- **Purpose:** clamps the rims of two thin metal diaphragms gas-tight, and guides the parts that press on their centre.
- **Datum:** top of the diaphragm rims, on the axis.
- **Around it:** a 21 mm bore.
- **Below:** rims 20.7 mm across on a ledge that begins at 19 mm. Inside that the diaphragms dome up freely, 0.65 mm at the centre.
- **Above:** the bonnet's end face at 7.4 mm, a ring from 16.5 to 20.35 mm across, pushes down with 8 kN.
- **Inside:** a button and a thrust pad, both 12.75 mm across, with 12.5 mm disc springs between. Shut, they fill the height from 0 to 7.05 mm; the pad then rises by 1 mm and must stay guided.
- No process gas reaches it. 6,000 a year.

This ring turns 8 kN into sealing pressure, so it touches the diaphragms only on a narrow land, from 19.4 to 20.3 mm across. That is 28 mm², or 285 MPa. Aged 17-4PH bar carries this without denting and needs no heat treatment after turning.

- **Outside:** 20.95 mm, which centres it in the 21 mm bore. The lower edge slopes away outside the land.
- **Underside:** inside the land it rises to 0.6 mm at the bore. The domed foil stands about 0.36 mm high there, so the free dome clears it.
- **Bore:** 12.8 mm straight through, 0.05 mm over the button and pad.
- **Height:** 7.4 mm. With the pad up by 1 mm, about 0.95 mm of its edge is still guided.

Land, outside and bore are turned in one chucking, so that the button presses in the middle of the clamped ring.

CAD program (CadQuery, mm):

```python
"""Button holder."""

import cadquery as cq

EDGE = 0.3
FIT = 0.05
LEDGE_D = 21
BUTTON_D = 12.8
HOLDER_H, HOLDER_RELIEF, HOLDER_LAND_BORE, HOLDER_LAND_D = 7.4, 0.6, 19.4, 20.3


def section(*points):
    """Half section of a round piece, from (diameter, z) corners."""
    return cq.Workplane("XZ").polyline([(d / 2, z) for d, z in points]).close()


holder = section(
    (BUTTON_D, HOLDER_RELIEF), (HOLDER_LAND_BORE, 0), (HOLDER_LAND_D, 0), (LEDGE_D - FIT, EDGE),
    (LEDGE_D - FIT, HOLDER_H), (BUTTON_D, HOLDER_H)).revolve(360, (0, 0, 0), (0, 1, 0))

result = holder
```
